This horizontal panel is the roof of a cabinet's box compartment and the floor of the bookcase above, carrying 25 kg of books over an 849 mm span with at most 4 mm of sag; 500 are needed a year, for heated classrooms. Its finished outline is 891 x 415 mm, including 2 mm edging all round. From its centre, with y to the rear, the uprights meet it at x ±433.5: below, with 6.3 mm bolt threads at y -111 and 98 and 8 mm dowels at y -47 and 34; above, with threads at y -127 and 114 and dowels at y -95 and 82, all entering 11 mm. Two 4 mm thick backs, 860 mm wide, enter it: one below, front face at y 170, reaching 5.5 mm in and able to bear weight, and one above, front face at y 180, standing 6 mm in.

Fittings enter both faces, so thickness and hole depth decide this panel. I use 18 mm melamine-faced MDF, cut to 887 x 411 mm to leave room for the edging. Resting on its ends alone, it would sag about 4.7 mm under the books and its own weight, which is over the limit. So after 0.5 mm of play its rear edge bears on the lower back. I estimate under 3 mm then, still to be tested.

Holes 12 mm deep from each face overlap in depth, but their centres are at least 16 mm apart, leaving 9.5 mm of board between a 5 mm bolt pilot and an 8 mm dowel hole. The back grooves are 4.4 mm wide and 6 mm deep. Being 10 mm apart, they leave 12 mm of board under each.

A router cuts grooves and face holes. The grooves stop at 864 mm with R1.5 ends, so the backs' square corners clear the curves and the ends stay hidden by the uprights.

The model, in CadQuery:

```python
"""Middle panel."""

import cadquery as cq

WIDTH = 891
DEPTH = 415
BOARD = 18
EDGING = 2
OVERHANG = 3                  # of the horizontal panels, all round
OPENING_W = WIDTH - 2 * (OVERHANG + BOARD)
SIDE_X = (OPENING_W + BOARD) / 2
LOWER = 0
UPPER = 1
FOOT = -1
HEAD = 1
DECK_W, DECK_D = (size - 2 * EDGING for size in (WIDTH, DEPTH))    # as cut, before edging
BACK_Y = {UPPER: 180, LOWER: 170}             # inner faces; the lower is set in, to part the middle panel's grooves
GROOVE_W = 4.4
GROOVE_DEPTH = 6
GROOVE_R = 1.5
GROOVE_Y = {m: y + GROOVE_W / 2 for m, y in BACK_Y.items()}
GROOVE_L = OPENING_W + 2 * (GROOVE_DEPTH + GROOVE_R)
CAM_OFFSET = 16               # keeps the bolts in the two faces of the middle panel apart
CAM_FRONT, CAM_REAR = -127, 114
CAM_Y = {UPPER: (CAM_FRONT, CAM_REAR), LOWER: (CAM_FRONT + CAM_OFFSET, CAM_REAR - CAM_OFFSET)}
BOLT_PILOT = 5
DOWEL_D = 8
DOWEL_PITCH = 32
FACE_DEPTH = 12
DOWEL_STEP = {FOOT: DOWEL_PITCH, HEAD: 2 * DOWEL_PITCH}       # from the cams; unequal, so that a side fits one way up only
DOWEL_Y = {(m, end): (front + step, rear - step) for m, (front, rear) in CAM_Y.items() for end, step in DOWEL_STEP.items()}
BOLT_HOLES = {m: [(x, y) for x in (-SIDE_X, SIDE_X) for y in CAM_Y[m]] for m in (LOWER, UPPER)}
DOWEL_HOLES = {joint: [(x, y) for x in (-SIDE_X, SIDE_X) for y in ys] for joint, ys in DOWEL_Y.items()}
TOP_FACE, UNDERSIDE = (BOARD, 1), (0, -1)


def bore_face(body, points, face, d, depth):
    """Blind holes from points on a face that looks along out."""
    z, out = face
    holes = cq.Workplane("XY", origin=(0, 0, z)).pushPoints(points).circle(d / 2).extrude(-out * depth)
    return body.cut(holes)


joints = {UNDERSIDE: (LOWER, HEAD), TOP_FACE: (UPPER, FOOT)}

panel = cq.Workplane("XY").box(DECK_W, DECK_D, BOARD, centered=(True, True, False))
for (z, out), (module, end) in joints.items():
    groove = (
        cq.Workplane("XY", origin=(0, GROOVE_Y[module], z))
        .rect(GROOVE_L, GROOVE_W)
        .extrude(-out * GROOVE_DEPTH)
        .edges("|Z")
        .fillet(GROOVE_R)
    )
    panel = panel.cut(groove)
    panel = bore_face(panel, BOLT_HOLES[module], (z, out), BOLT_PILOT, FACE_DEPTH)
    panel = bore_face(panel, DOWEL_HOLES[module, end], (z, out), DOWEL_D, FACE_DEPTH)

result = panel
```
